- Job: the block on a moving slide that runs against a shock absorber at each end of the stroke.
- Datum: the middle of its seat on the slide's flat upper face, x along the stroke.
- Slide: 25 mm aluminium plate, free to be drilled, tapped and pinned here.
- Absorbers: one at each end, with a 17 mm cap that strikes at y = 0, 16 mm above the seat.
- Blow: 82 J over a 30 mm stroke, a mean force of 2.7 kN, from either side.
- Room: 30 mm high under a fixed arm, 90 mm wide between two rails.
- Damp, dusty air.
- Quantity: 40 a year.

Both absorbers can share one block if its two end faces are alike. It is sawn from 60 x 30 mm bright flat steel, milled to 44 x 56 x 27 mm, drilled and counterbored, tumbled and zinc-plated. The height leaves 3 mm under the arm, and the cap lands wholly on the face, from 7.5 to 24.5 mm up.

A blow should not depend on friction under screws. Two 6 mm spring pins, one each side of the middle, take it in shear. Together they carry about 26 kN, nearly ten times the mean force.

Four M6 screws at the corners only hold the block down against tipping, 2.7 kN x 16 mm = 43 N m. Their heads are sunk 7 mm, so nothing stands up toward the arm.

The part in build123d (millimetres):

```python
"""Stop block."""

from collections import namedtuple
from build123d import *

X, Y, Z = Vector(1, 0, 0), Vector(0, 1, 0), Vector(0, 0, 1)


def grid(xs, ys, zs):
    return [(x, y, z) for x in xs for y in ys for z in zs]


def pair(half, middle=0):
    return [middle - half, middle + half]


def at(origin, up=Z, along=None):
    """A place: where its origin lies, and the ways of its z and x axes."""
    return Location(Plane(origin, x_dir=along or (Y if abs(up.X) > 0.9 else X), z_dir=up))


CLEAR = {3: 3.4, 4: 4.5, 5: 5.5, 6: 6.6, 8: 9, 10: 11, 12: 13.5, 16: 17.5, 20: 22, 45: 46}
SINK = {5: 9.5, 6: 11, 8: 14.5, 10: 17.5}
SINK_DEEP = {5: 5.5, 6: 6.5, 8: 8.5, 10: 10.5}
SpringPin = namedtuple("SpringPin", "d length wall taper")
PIN = SpringPin(6, 20, 1.2, 1.3)
Stop = namedtuple("Stop", "wide high eyes")  # eyes: for the absorber's holder under the arm, which is of the same size; not used here
STOP_L, STOP_SINK, STOP_EDGE = 44, 7, 8
REACH_STOP = Stop(56, 27, grid([STOP_L / 2], [0], [14]))


def block(xs, ys, zs, mode=Mode.ADD):
    with Locations((sum(xs) / 2, sum(ys) / 2, sum(zs) / 2)):
        Box(abs(xs[1] - xs[0]), abs(ys[1] - ys[0]), abs(zs[1] - zs[0]), mode=mode)


def rod(diameter, zs, places=(Location(),), mode=Mode.ADD):
    with Locations(*[place * Pos(0, 0, sum(zs) / 2) for place in places]):
        Cylinder(diameter / 2, abs(zs[1] - zs[0]), mode=mode)


def holes(points, out, diameter, depth):
    """Holes that go in at the points, on a face that looks toward out."""
    rod(diameter, (-depth, 0), [at(point, out) for point in points], Mode.SUBTRACT)


def sunk_holes(seats, out, size, thickness, sink=None):
    """Counterbored screw holes, from the points where they meet the seat."""
    tops = [Vector(seat) + out * thickness for seat in seats]
    holes(tops, out, CLEAR[size], thickness)
    holes(tops, out, SINK[size], sink or SINK_DEEP[size])


def stop_holes(stop):
    return grid(pair(STOP_L / 2 - STOP_EDGE), pair(stop.wide / 2 - STOP_EDGE), [0])


def stop_pins(stop):
    return grid([0], pair(stop.wide / 2 - STOP_EDGE), [0])


def stop_body(stop):
    """Four screws hold a stop down, and two pins take the blow."""
    block(pair(STOP_L / 2), pair(stop.wide / 2), (0, stop.high))
    sunk_holes(stop_holes(stop), Z, 6, stop.high, STOP_SINK)
    holes(stop_pins(stop), -Z, PIN.d, stop.high)


with BuildPart() as stop:
    stop_body(REACH_STOP)

result = stop.part
```
